Two covers, right and left, close the top of a robot between its steel wall and a raised middle cover; 800 a year. Right side, in mm: x outward, y forward from the middle, z above floor.

- Wall: inside at x 270.5, y ±378, corners 78. Rim z 170; over the wheel, radius 138 about y 0, z 62.
- Supports, top z 176: six double-sided foam pads by the wall; posts, 18 thick, at x 70, y 246 and −266, continuing upward 10 thick. The left side, turned round, has its posts at y 266 and −246.
- Middle cover: outside x 237. Beyond y ±200 its edge is at z 180.3 and may be tucked under. It ends at y 300 and −315 at x 40, swept back to y 278 and −293 at its sides; for the left side, turned round, front and rear are swapped.
- Leave x below 40 open for scanners.
- Clear an aerial, 11 thick, at (262, −122), and a stop cup, 62 across and 32 deep, that lies level in the rear wall at x 145, z 144.
- Stay under a plate at z 235, under the middle cover's rim, at z 211 out to x 240, and under the bellows on it, from z 214 out to x 256.
- Survive 25 °C of warming.

This is a large, shallow cover with a hump, and 800 a year do not pay for an injection mould of that size. I vacuum-form it from ABS, 4 mm thick, over a low tool and rout the outline. The slots for the posts are long enough for both post positions, so one shape serves right and left after a half turn.

The deck lies at z = 180, so its underside meets the supports at 176. Over the wheel it rises to 210, which is 1 mm below the middle cover's rim, 4 mm below the bellows and 25 mm below the plate. A 45-degree bevel carries both down to the wall's rim, with 6 mm roundings that the sheet can follow. At the foot of the hump the two meet at 37 degrees, and the sheet would bridge a sharp crease, so the tool has a radius of 10 mm there, for 6 mm on top.

ABS grows more than steel, by up to 0.0001 per K against 0.000012: 754 mm × 25 K × 0.000088 is 1.7 mm, or 0.83 mm at each end. A gap of 0.7 mm there would be 0.13 mm too little, with nothing left for the routing and the wall, so the end gap is 1.2 mm, which keeps 0.37 mm for them. At the posts 0.54 mm of growth would use up the 0.5 mm of play in slots 11 mm wide, so the slots are 12 mm wide and 32 mm long, with 1 mm of play. I leave 0.5 mm at the side. The inner edge stops 0.5 mm from the middle cover beside the hump and tucks under it elsewhere. Two tongues reach in to rest on the posts.

CAD program (FreeCAD, mm):

```python
"""Shoulder."""

import math
import FreeCAD as App
import Part
from FreeCAD import Vector

WIDTH, LENGTH, CORNER_R = 545, 760, 80
SHOULDER_Z = 170
BEVEL = 10
SHELL_T = 2
INNER_X, INNER_Y = WIDTH / 2 - SHELL_T, LENGTH / 2 - SHELL_T
HUMP_R = 138
HUMP_Z = 62
SHOULDER_T, SHOULDER_LAP, SHOULDER_GAP, SHOULDER_END_GAP, SHOULDER_TONGUE = 4, 2, 0.5, 1.2, (44, 54)  # each end grows 0.83 when warm
SHOULDER_EDGE_X, SHOULDER_EDGE_Y = 230, 278  # inner edge, tucked under the middle cover
NICHE_W = 80
AERIAL_X = 262
AERIAL_Y = -122
COVER_X = 237
COVER_DIP_Y = 200
SKIRT_HALF_L = 280
SKIRT_Y = -10
CLAMP_Y = SKIRT_HALF_L - 24
POST_X = 70
HEIGHT = 250
STOP_X = 145
WELL_D = 62
X = Vector(1, 0, 0)
Z = Vector(0, 0, 1)


def rounded_block(width, length, radius, height, base):
    """A block with rounded upright edges, centred on base in x and y and standing on it."""
    block = Part.makeBox(width, length, height, base - Vector(width / 2, length / 2, 0))
    return block.makeFillet(radius, [e for e in block.Edges if e.BoundBox.ZLength > height / 2])


def slot_block(start, end, radius):
    """An upright slot with round ends centred on start and end."""
    along = (end - start).normalize() * radius
    across = Vector(-along.y, along.x, 0)
    wire = Part.Wire([
        Part.LineSegment(start - across, end - across).toShape(),
        Part.Arc(end - across, end + along, end + across).toShape(),
        Part.LineSegment(end + across, start + across).toShape(),
        Part.Arc(start + across, start - along, start - across).toShape(),
    ])
    return Part.Face(wire).extrude(Z * HEIGHT)


def shoulder_body(inset):
    """The bevelled deck with its wheel hump, as a solid whose faces lie inset below the skin."""
    foot, top, slant = SHOULDER_Z - 14, SHOULDER_Z + BEVEL - inset, inset * math.sqrt(2)
    grow = BEVEL - slant
    deck = rounded_block(WIDTH + 2 * grow, LENGTH + 2 * grow, CORNER_R + grow, top - foot, Vector(0, 0, foot))
    deck = deck.makeChamfer(2 * BEVEL - inset, [e for e in deck.Edges if abs(e.CenterOfMass.z - top) < 0.01])
    deck = deck.makeFillet(6 - inset, [e for e in deck.Edges if abs(e.CenterOfMass.z - top) < 0.01])

    # Half section of the hump, lying level with its axis
    crown, edge = HUMP_R + BEVEL - inset, WIDTH / 2 - BEVEL - slant + inset
    radius, half_turn = 6 - inset, math.radians(22.5)
    run = radius * math.tan(half_turn)
    arc_start = Vector(edge + run / math.sqrt(2), crown - run / math.sqrt(2), HUMP_Z)
    arc_mid = Vector(edge - run + radius * math.sin(half_turn), crown - radius + radius * math.cos(half_turn), HUMP_Z)
    arc_end = Vector(edge - run, crown, HUMP_Z)
    section = Part.Wire([
        Part.makePolygon([
            arc_end,
            Vector(0, crown, HUMP_Z),
            Vector(0, 0, HUMP_Z),
            Vector(edge + 26, 0, HUMP_Z),
            Vector(edge + 18, crown - 18, HUMP_Z),
            arc_start,
        ]),
        Part.Arc(arc_start, arc_mid, arc_end).toShape(),
    ])
    hump = Part.Face(section).revolve(Vector(0, 0, HUMP_Z), X, 180)
    hump = hump.common(Part.makeBox(WIDTH, LENGTH, HEIGHT, Vector(-10, -LENGTH / 2, foot)))

    body = deck.fuse(hump).removeSplitter()
    # trimmed a little outside the outline, so that the foot's rounding runs out on flat faces
    body = body.common(Part.makeBox(WIDTH / 2 - 20, 2 * LENGTH, HEIGHT, Vector(20, -LENGTH, 0))).removeSplitter()
    # The foot of the hump; the rounding follows the crease down the bevel
    crease = [e for e in body.Edges if abs(e.CenterOfMass.z - top) < 0.01 and abs(e.CenterOfMass.y) < HUMP_R]
    return body.makeFillet(6 + inset, crease)


def inside_shell(gap, end_gap, base):
    return rounded_block(2 * (INNER_X - gap), 2 * (INNER_Y - end_gap), CORNER_R - SHELL_T - gap, HEIGHT, base)


def shoulder_outline():
    z = SHOULDER_Z - SHOULDER_LAP
    base = Vector(0, 0, z)
    outline = inside_shell(SHOULDER_GAP, SHOULDER_END_GAP, base)
    outline = outline.cut(rounded_block(2 * SHOULDER_EDGE_X, 2 * SHOULDER_EDGE_Y, 12, HEIGHT, base))
    outline = outline.cut(rounded_block(2 * COVER_X + 1, 2 * COVER_DIP_Y + 10, 4, HEIGHT, base))
    for y in (CLAMP_Y + 3, -CLAMP_Y - 3):  # tongues that lie on the cover posts
        outline = outline.fuse(rounded_block(*SHOULDER_TONGUE, 4, HEIGHT, Vector(POST_X, y, z)))
    outline = outline.removeSplitter()
    for y in (CLAMP_Y, -CLAMP_Y):
        outline = outline.cut(slot_block(Vector(POST_X, y + SKIRT_Y, z), Vector(POST_X, y - SKIRT_Y, z), 6))
    outline = outline.cut(slot_block(Vector(AERIAL_X, AERIAL_Y, z), Vector(AERIAL_X + 16, AERIAL_Y, z), 6.5))
    outline = outline.cut(Part.makeCylinder(WELL_D / 2, HEIGHT, Vector(STOP_X, -INNER_Y - 21.5, z)))
    outline = outline.common(Part.makeBox(WIDTH, 2 * LENGTH, HEIGHT, Vector(NICHE_W / 2, -LENGTH, z))).removeSplitter()
    roots = [
        e for e in outline.Edges
        if e.BoundBox.ZLength > HEIGHT / 2
        and abs(abs(e.CenterOfMass.y) - SHOULDER_EDGE_Y) < 0.01
        and abs(e.CenterOfMass.x - POST_X) < SHOULDER_TONGUE[0] / 2 + 1
    ]
    return outline.makeFillet(4, roots)


shoulder = shoulder_outline().common(shoulder_body(0))
shoulder = shoulder.cut(shoulder_body(SHOULDER_T)).removeSplitter()

result = shoulder
Part.show(result)
```
